- Job: joins the two long side beams of a machine track between its floor plates, so that the beams neither roll nor shift against each other.
- Datum: the beams' top face, 175 mm above the floor.
- Beams: hollow sections 200 wide and 150 high, outer corners rounded 15. Their inner faces are 590 apart.
- Room: between the beams, from their top face to their underside 150 below.
- Load 1: one rail carries up to 26 kN, 10 mm inside its beam's middle, which is 260 N m of roll.
- Load 2: the drive pushes one beam lengthwise with 12 kN. Count half of that as crossing to the other beam through two ties.
- Dry hall with wood dust.
- 60 a year.

The tie has to be stiff in two directions, so I use a closed section: S235 tube, 150 × 75 × 5, sawn square to 590 mm to fill the gap between the beams.

It lies flat, with the 150 mm side along the track. The lengthwise push bends it in plan, where it is about three times as stiff as upright. At 3 kN a tie, each end sees 3 × 0.295 = 0.89 kN m, or about 11 N/mm². If one tie took all the roll, 260 N m over a section modulus of about 54 cm³ would give 5 N/mm². Stiffness sets the size, not strength.

At 75 mm high it can sit 15 mm below the beams' top face. Its upper edge then meets the flat of each beam's side, clear of the rounded corner, where a weld has something to hold. It needs no holes or end preparation, so sawing is the only operation.

CAD program (CadQuery, mm):

```python
"""Cross tie, lying flat with its length along x; the origin is its middle, 52.5 mm below the beams' top face."""

import cadquery as cq

BEAM = (200, 150, 10, 15)  # hollow sections: width, height, wall, corner
BEAM_Y = 395
TIE = (150, 75, 5, 8)
TIE_LENGTH = 2 * BEAM_Y - BEAM[0]


def box_tube(size, length):
    """Hollow section along x."""
    width, height, wall, radius = size
    outer = cq.Workplane("XY").box(length, width, height).edges("|X").fillet(radius)
    inner = (
        cq.Workplane("XY")
        .box(length, width - 2 * wall, height - 2 * wall)
        .edges("|X")
        .fillet(radius - wall)
    )
    return outer.cut(inner)


result = box_tube(TIE, TIE_LENGTH)
```
